This link joins shoulder and elbow of a welding robot. Origin: shoulder axis, robot's mid-plane; x forward, y left, z to the elbow; mm.

- Shoulder reducer: face y −80, spigot 128, six M14 threads at radius 42, in threes 37° apart about 13° and 193°; at radius 46 a 10 mm dowel hole at 106° and a grease hole at −74°.
- Elbow reducer: parallel axis at z 615, face y −87, spigot 100, six M10 at radius 30, in threes 39° apart about 0° and 180°; at radius 34 an 8 mm dowel hole at 274° and a grease hole at 94°.
- Torque: 1,029 N m at the shoulder, 1,225 N m sideways.
- A 31 mm conduit needs shelter between the joints, entering and leaving on the right. A 16 mm cable follows outside.
- Shoulder stops: 24 mm bolt heads, y −50 to −66, radius 118, at −58° and 187°. The arm leans 90° forward, 85° back; 85 kN.
- Elbow stops: 18 mm heads, y −62 to −74, radius 96, at 24° and 98°, turning 80° down, 150° up; 32 kN.
- Zero gauges: 4 mm holes, in the turret at y −30, z 0, facing forward, and in the elbow housing at x −13, y −14, facing up; each needs a partner in the arm.
- 1,200 yearly.

The arm must be stiff, hollow and cheap, so it is a cored sand casting in ductile iron. Its middle is a closed section of about 130 × 70 mm with 8 mm walls. The shoulder's peak gives 1,029 N m / 95 cm³ = 11 MPa there, so bending under load decides, not strength. Aluminium walls of the same size would bend 2.4 times as far.

The core leaves a tunnel for the conduit. A scoop in the outer face at each end lets it in and out, and two pads with M5 threads hold the outside cable.

The hubs are 24 and 21 mm thick under the screws. Six M14 screws of class 8.8 grip with about 6 × 57 kN × 0.15 × 42 mm = 2,150 N m, twice the peak.

A lug on each hub runs between the stop bolts, with a threaded hole in each flank for a rubber pad. Behind the shoulder lug, which takes 85 kN, the wall is filled out down to the hub.

CAD program (CadQuery, mm):

```python
"""Lower arm."""

import math
import cadquery as cq

ARM_LENGTH = 615
ORIGIN = (0, 0)
DRAFT, STOCK = 1.5, 2.5
PITCH = {5: 0.8, 6: 1}
CLEAR = {10: 11, 14: 15}
GROOVE_DEPTH = 0.8


def polar(radius, angle, about=ORIGIN):
    return about[0] + radius * math.cos(math.radians(angle)), about[1] + radius * math.sin(math.radians(angle))


def across(y):
    """The workplane across the axes at that y; its own x and y are the arm's x and z, and it faces -y."""
    return cq.Workplane("XZ", origin=(0, y, 0))


def bends(outline):
    """For each circle of an outline: where the string meets it, the middle of its arc, and where it leaves."""
    pairs = zip(outline, outline[1:] + outline[:1])
    normals = [math.degrees(math.atan2(b[1] - a[1], b[0] - a[0]) - math.acos((a[2] - b[2]) / math.dist(a[:2], b[:2]))) for a, b in pairs]
    arcs = []
    for (u, v, r), first, last in zip(outline, normals[-1:] + normals[:-1], normals):
        sweep = (last - first) % 360
        arcs.append([polar(r, first + sweep * share, (u, v)) for share in (0, 0.5, 1)])
    return arcs


def sketch(y, outline):
    """Draws the string round the circles (x, z, radius) of an outline."""
    arcs = bends(outline)
    work = across(y).moveTo(*arcs[0][0]).threePointArc(*arcs[0][1:])
    for start, middle, end in arcs[1:]:
        work = work.lineTo(*start).threePointArc(middle, end)
    return work.close()


def turned(profile, at=ORIGIN):
    """Revolves a section of corners (diameter, level) about an axis along y."""
    section = cq.Workplane("YZ", origin=(at[0], 0, at[1])).polyline([(level, -d / 2) for d, level in profile]).close()
    return section.revolve(360, (0, 0), (1, 0))


def lofted(wires, ruled=False):
    return cq.Workplane(obj=cq.Solid.makeLoft(wires, ruled))


def pilot(level, at, d, depth, lead=0.5):
    return turned([(0, level + 1), (d + 2 * lead, level + 1), (d + 2 * lead, level), (d, level - lead), (d, level - depth), (0, level - depth)], at)


def tapped(face, spots, d, depth):
    """Blind threads with their core holes, down from a workplane."""
    core, core_depth = round(d - PITCH[d], 2), depth + math.ceil(2.5 * PITCH[d])
    threads = face.pushPoints(spots).circle(d / 2).extrude(-depth, combine=False)
    return threads.union(face.pushPoints(spots).circle(core / 2).extrude(-core_depth, combine=False))


ELBOW_AT = (0, ARM_LENGTH)
# about, y, radius, angle, half of the lug in degrees, pad
STOP_2 = (ORIGIN, -63.5, 112, 67, 15, 25)
STOP_3 = (ELBOW_AT, -73, 92, -84, 9, 20)


def stop_lug(stop, root):
    """A stop lug from the level of its root, where it is wider by its draft."""
    about, y, radius, angle, half, pad = stop
    slope, height = math.tan(math.radians(DRAFT)), y + pad / 2 - root
    inner, outer, more = radius - pad / 2, radius + pad / 2 + 2, (y - root) * slope
    corners = [polar(r, angle + side * (half + math.degrees(more / r)), about) for r, side in ((inner, -1), (inner, 1), (outer, 1), (outer, -1))]
    foot = cq.Wire.makePolygon([cq.Vector(x, root, z) for x, z in corners], close=True)
    top = foot.offset2D(-height * slope, "intersection")[0].translate(cq.Vector(0, height, 0))
    return lofted([foot, top])


def pad_places(stop):
    about, y, radius, angle, half, _ = stop
    places = []
    for side in (-1, 1):
        x, z = polar(radius, angle + side * half, about)
        nx, nz = polar(side, angle + side * half + 90)
        places.append(cq.Plane(origin=(x, y, z), xDir=(0, 1, 0), normal=(nx, 0, nz)))
    return places


HUB_2_D, HUB_3_D, ARM_PARTING, ARM_WALL = 188, 146, -100, 8
HUB_2_IN, HUB_2_OUT, HUB_3_IN, HUB_3_OUT = -76, -104, -83, -108
ARM_FRONT = [(58, 115), (34, 205), (23, 310), (25, 410), (42, 505)]  # (x, z) between the hubs
ARM_REAR = [(-87, 505), (-100, 400), (-106, 290), (-105, 180), (-99, 80)]
ARM_CROWN = [(-110, -108), (0, -117), (100, -141), (200, -159), (310, -165), (420, -158), (520, -141), (615, -123), (705, -114)]  # (z, y) along the outer face
ARM_BELLY = [(-110, -77), (-10, -77), (90, -78), (200, -86), (310, -91), (430, -88), (535, -84), (620, -84), (705, -84)]  # and along the inner one
CLAMP_SPOTS, CLAMP_Y, SADDLE_HOLE = [(-30, 204), (-30, 404)], -162, 20
ARM_SCOOPS = [[(0, 0, 85), (-42, 128, 44)], [(*ELBOW_AT, 65), (-38, 500, 38)]]
DIP_X, DIP_Y, DIP_Z, DIP_RADIUS = -58, -112, 600, 150  # behind the upper scoop the rear wall, which carries the sideways bending, dips in one wide curve to let the conduit loop
HUB_2_SCREWS = [polar(42, 13 + side + step) for side in (0, 180) for step in (-37, 0, 37)]
HUB_3_SCREWS = [polar(30, side + step, ELBOW_AT) for side in (0, 180) for step in (-39, 0, 39)]
HUB_2_PLUG = polar(46, -74)  # for screw plugs DIN 908 M10 x 1
HUB_3_PLUG = polar(34, 94, ELBOW_AT)
TOOLING_HOLES = [(x + side, z) for x, z in ((-42, 126), (-38, 504)) for side in (-22, 22)]  # it is machined from these, and the scoops drain through them
CLAMP_TAPS = [(x + side, z) for x, z in CLAMP_SPOTS for side in (-SADDLE_HOLE, SADDLE_HOLE)]
LUG_2_BACK, LUG_2_FILL = -98, [(*polar(112, 67 + side * 15), 28) for side in (-1, 1)] + [(0, 0, 60)]  # behind the lug of axis 2 the wall is filled out to this level, down to the hub
MARK_3_X = -13


def arm_section(level, wall):
    """The arm's outline seen along the axes: the two hubs, and the bow between them."""
    by = wall + abs(level - ARM_PARTING) * math.tan(math.radians(DRAFT))
    low, high = HUB_2_D / 2 - by, HUB_3_D / 2 - by
    a, b, c, d = polar(low, 21), polar(high, -19, ELBOW_AT), polar(high, 171, ELBOW_AT), polar(low, 186)
    return (
        across(level)
        .spline([a, *[(x - by, z) for x, z in ARM_FRONT], b], tangents=[polar(1, 111), polar(1, 71)])
        .threePointArc(polar(high, 90, ELBOW_AT), c)
        .spline([c, *[(x + by, z) for x, z in ARM_REAR], d], tangents=[polar(1, 261), polar(1, 276)])
        .threePointArc(polar(low, 270), a)
        .close()
        .val()
    )


def arm_flanks(wall):
    """The slab between the arm's crowned outer face and its inner one."""
    rows = []
    for z, y in ARM_CROWN:
        outer, middle = y + wall, -44 * max(0, math.sin(math.pi * z / ARM_LENGTH))
        rows.append(
            cq.Workplane("XY", origin=(0, 0, z))
            .moveTo(middle - 130, outer + 12)
            .threePointArc((middle, outer), (middle + 130, outer + 12))
            .lineTo(middle + 130, -40)
            .lineTo(middle - 130, -40)
            .close()
            .val()
        )
    belly = [(y - wall, z) for z, y in ARM_BELLY]
    (y0, z0), (y1, z1) = belly[0], belly[-1]
    beyond = [
        cq.Workplane("YZ", origin=(x, 0, 0))
        .spline(belly)
        .lineTo(y1, z1 + 20)
        .lineTo(0, z1 + 20)
        .lineTo(0, z0 - 20)
        .lineTo(y0, z0 - 20)
        .close()
        .val()
        for x in (-250, 250)
    ]
    return lofted(rows).cut(lofted(beyond, ruled=True))


def hub_cores():
    """What stays solid round the two axes."""
    return [
        turned([(0, level - STOCK), (d, level - STOCK), (d + 16, -70), (0, -70)], at)
        for at, d, level in ((ORIGIN, 150, HUB_2_OUT), (ELBOW_AT, 110, HUB_3_OUT))
    ]


def arm_skin():
    skin = lofted([arm_section(level, 0) for level in (-180, ARM_PARTING, -60)], ruled=True).intersect(arm_flanks(0))
    skin = (
        skin.edges()
        .filter(lambda e: abs(e.tangentAt(0.5).y) < 0.6 and abs(e.positionAt(0.5).y - ARM_PARTING) > 0.1)
        .fillet(4)
    )
    for at, d, level in ((ORIGIN, HUB_2_D, HUB_2_IN), (ELBOW_AT, HUB_3_D, HUB_3_IN)):
        skin = skin.union(turned([(0, level + STOCK), (d - 14, level + STOCK), (d - 10, level - 6), (0, level - 6)], at))
    for stop in (STOP_2, STOP_3):
        top = stop[1] + stop[5] / 2
        skin = (
            skin.union(stop_lug(stop, ARM_PARTING))
            .edges()
            .filter(lambda e: abs(e.tangentAt(0.5).y) > 0.9 and abs(max(e.startPoint().y, e.endPoint().y) - top) < 0.01)
            .fillet(2)
        )
    for spot in CLAMP_SPOTS:
        saddle = across(-150).pushPoints([spot]).slot2D(2 * SADDLE_HOLE + 20, 20).extrude(-150 - (CLAMP_Y - STOCK), taper=8)
        skin = skin.union(saddle)
    dip = cq.Workplane("YZ", origin=(DIP_X, 0, 0)).moveTo(DIP_Y - DIP_RADIUS, DIP_Z).circle(DIP_RADIUS).extrude(-120 - DIP_X)
    return skin.cut(dip)


def arm_room():
    """The tunnel between the two hubs that takes the harness."""
    room = lofted([arm_section(level, ARM_WALL) for level in (-180, -60)], ruled=True).intersect(arm_flanks(ARM_WALL))
    room = room.cut(cq.Workplane("XY", origin=(0, 0, -200)).circle(300).extrude(240))
    room = room.cut(cq.Workplane("XY", origin=(0, 0, ARM_LENGTH - 35)).circle(300).extrude(220))
    for core in hub_cores():
        room = room.cut(core)
    room = room.cut(across(-147).pushPoints(CLAMP_SPOTS).slot2D(2 * SADDLE_HOLE + 18, 18).extrude(23))
    return room.cut(sketch(HUB_2_IN - 4, LUG_2_FILL).extrude(HUB_2_IN - 4 - LUG_2_BACK, taper=15))


def arm_scoops():
    lower, upper = [
        sketch(-185, outline).extrude(-(level + 1 + 185), taper=2)
        for outline, level in zip(ARM_SCOOPS, (HUB_2_OUT, HUB_3_OUT))
    ]
    scoops = lower.union(upper)
    for core in hub_cores():
        scoops = scoops.cut(core)
    return scoops


arm = arm_skin().cut(arm_scoops()).cut(arm_room())

# faces of the hubs and the clamp lands
arm = (
    arm.cut(across(HUB_2_IN).circle(95).extrude(-5))
    .cut(across(HUB_3_IN).pushPoints([ELBOW_AT]).circle(75).extrude(-5))
    .cut(across(HUB_2_OUT).circle(78).extrude(5))
    .cut(across(HUB_3_OUT).pushPoints([ELBOW_AT]).circle(57).extrude(5))
    .cut(across(CLAMP_Y).pushPoints(CLAMP_SPOTS).rect(90, 44).extrude(6).edges("|Y").fillet(12))
)

# pilots, and grease ports for an O-ring under each plug
arm = (
    arm.cut(pilot(HUB_2_IN, ORIGIN, 128, 4))
    .cut(pilot(HUB_3_IN, ELBOW_AT, 100, 4))
    .cut(across(HUB_2_IN - 4).pushPoints([HUB_2_PLUG]).circle(7.5).extrude(2 * GROOVE_DEPTH))
    .cut(across(HUB_3_IN - 4).pushPoints([HUB_3_PLUG]).circle(7.5).extrude(2 * GROOVE_DEPTH))
)

# screws, plugs, clamps, tooling holes and dowels
arm = (
    arm.cut(across(HUB_2_OUT).pushPoints(HUB_2_SCREWS).circle(CLEAR[14] / 2).extrude(-25))
    .cut(across(HUB_3_OUT).pushPoints(HUB_3_SCREWS).circle(CLEAR[10] / 2).extrude(-22))
    .cut(across(HUB_2_OUT).pushPoints([HUB_2_PLUG]).circle(5).extrude(-25))
    .cut(across(HUB_3_OUT).pushPoints([HUB_3_PLUG]).circle(5).extrude(-22))
    .cut(tapped(across(CLAMP_Y), CLAMP_TAPS, 5, 8))
    .cut(across(-76).pushPoints(TOOLING_HOLES).circle(3.5).extrude(20))
    .cut(across(HUB_2_IN - 4).pushPoints([polar(46, 106)]).circle(5).extrude(11))
    .cut(across(HUB_3_IN - 4).pushPoints([polar(34, 274, ELBOW_AT)]).circle(4).extrude(9))
)

# zero marks: one of two holes side by side across a joint, which the two pins of a gauge enter only when the axis stands at zero
arm = (
    arm.cut(cq.Workplane("YZ", origin=(HUB_2_D / 2, 0, 0)).pushPoints([(-90, 0)]).circle(2).extrude(-6))
    .cut(cq.Workplane("XY", origin=(0, 0, ARM_LENGTH + HUB_3_D / 2)).pushPoints([(MARK_3_X, -96)]).circle(2).extrude(-6))
)

for place in pad_places(STOP_2) + pad_places(STOP_3):
    # from just above the flank, which has draft
    arm = arm.cut(tapped(cq.Workplane(place).workplane(offset=0.5), [ORIGIN], 6, 10.5))

result = arm
```
